- Joins six hardened link plates into one link and lets it turn on a rivet in a hinge arm.
- Measured from the link's midplane: the plates fill 3.6 mm either way and have 4 mm holes. The arm's inner faces are 7 mm either way.
- The rivet is 2.5 mm across and fixed in the arm.
- The link must stay centred between the arm's sides and the plates must not spread or turn on the part. It goes in from one side.
- Load: 640 N across the rivet, swinging through 56°, greased.
- Need: 3 million a year.

A tube that fills the arm's width centres the link without spacers. It is 13.8 mm long, so 0.2 mm of total end play remains. It also supports the rivet right up to the arm's sides, leaving it mainly in shear: 640 / (2 × 4.9 mm²) = 65 MPa.

I cold head it from C10C wire, pierce it to 2.6 mm and nickel plate it. Along the 7.2 mm of plates the seat is 4.05 mm across, a 0.05 mm press in the holes. It is knurled, because punched and hardened holes scatter in size and the ridges take that up.

A 5 mm head stops against the first plate. The far end is a 3.9 mm pilot, 3 mm long, which drops into the first two plates and lines the bush up before pressing begins; a short cone leads from it to the seat.

The model, in CadQuery:

```python
"""Bush."""

import cadquery as cq

PIN_HOLE = 2.6
INNER_T = 1.2
INNER_PLATES = 6
BUSH_D, BUSH_GRIP, BUSH_L, BUSH_HEAD, BUSH_PILOT = 4, 0.05, 13.8, 5, 3.9  # the knurled bush holds the stack centred, and spans the rivet
POINT = 0.3  # the chamfer that leads a pin in
STACK_W = INNER_PLATES * INNER_T


def bush_profile():
    """Corners (r, z) of the bush's outside: head, seat and pilot."""
    seat, end = (BUSH_D + BUSH_GRIP) / 2, STACK_W / 2
    return [(BUSH_HEAD / 2, -BUSH_L / 2), (BUSH_HEAD / 2, -end), (seat, -end), (seat, end), (BUSH_PILOT / 2, end + POINT), (BUSH_PILOT / 2, BUSH_L / 2)]


bush = (
    cq.Workplane("XZ")
    .polyline([(PIN_HOLE / 2, -BUSH_L / 2), *bush_profile(), (PIN_HOLE / 2, BUSH_L / 2)])
    .close()
    .revolve(360, (0, 0, 0), (0, 1, 0))
)

result = bush
```
